Six M4 × 14 cap screws on Ø22 hold a robot's cast aluminium upper arm to its steel shoulder hub. Friction in that joint, at a coefficient of 0.15, must carry 40 N m in an emergency stop. The Ø7 heads would press too hard on the casting; design what goes under them.

Measured from the shoulder axis, on the cast pad:
- the pad's screw holes are Ø4.5, the first at 0°;
- a cable ferrule of Ø10.5 stands in the centre;
- a dowel hole of Ø2 at radius 17.5 stays open;
- a cable guard bridges the screws, with 33 mm between its legs and its roof 6 mm above the pad.

The pad is 5.5 thick under the heads, and the hub needs at least 6.5 mm of thread engaged. Dry, indoors. 300 a year.

The clamp force comes first: 40 N m/(0.011 m × 0.15) = 24 kN, or 4 kN a screw. Under a bare head that is 4,040/22.6 mm² = 179 MPa, too close to what the cast alloy stands.

A steel layer 1.5 thick spreads each head's load at about 45° to Ø10, and the pressure drops to about 65 MPa. The head then ends 5.5 above the pad, under the guard's roof, and 14 − 1.5 − 5.5 = 7 mm of thread stay engaged.

One ring replaces six loose washers, which would almost touch on this circle. Its bore of 11 clears the ferrule by 0.25 a side. Its outside of 31.6 leaves the dowel hole open and passes between the guard's legs. It is flat, so it is laser cut from stainless 304 sheet and needs no coating.

The model, in CadQuery:

```python
"""Shoulder pressure ring. It spreads the load of the link's screws over the cast pad."""

import cadquery as cq

CLEARANCE = {1.6: 1.8, 2: 2.4, 2.5: 2.9, 3: 3.4, 4: 4.5, 5: 5.5}
PRESSURE_RING_BORE, PRESSURE_RING_T = 11, 1.5  # steel under the heads of the link's screws

hub_pcd = 22
hub_m = 4

ring = (
    cq.Workplane("XY")
    .circle(hub_pcd / 2 + 1.2 * hub_m)
    .circle(PRESSURE_RING_BORE / 2)
    .polarArray(hub_pcd / 2, 0, 360, 6)
    .circle(CLEARANCE[hub_m] / 2)
    .extrude(PRESSURE_RING_T)
)

result = ring
```
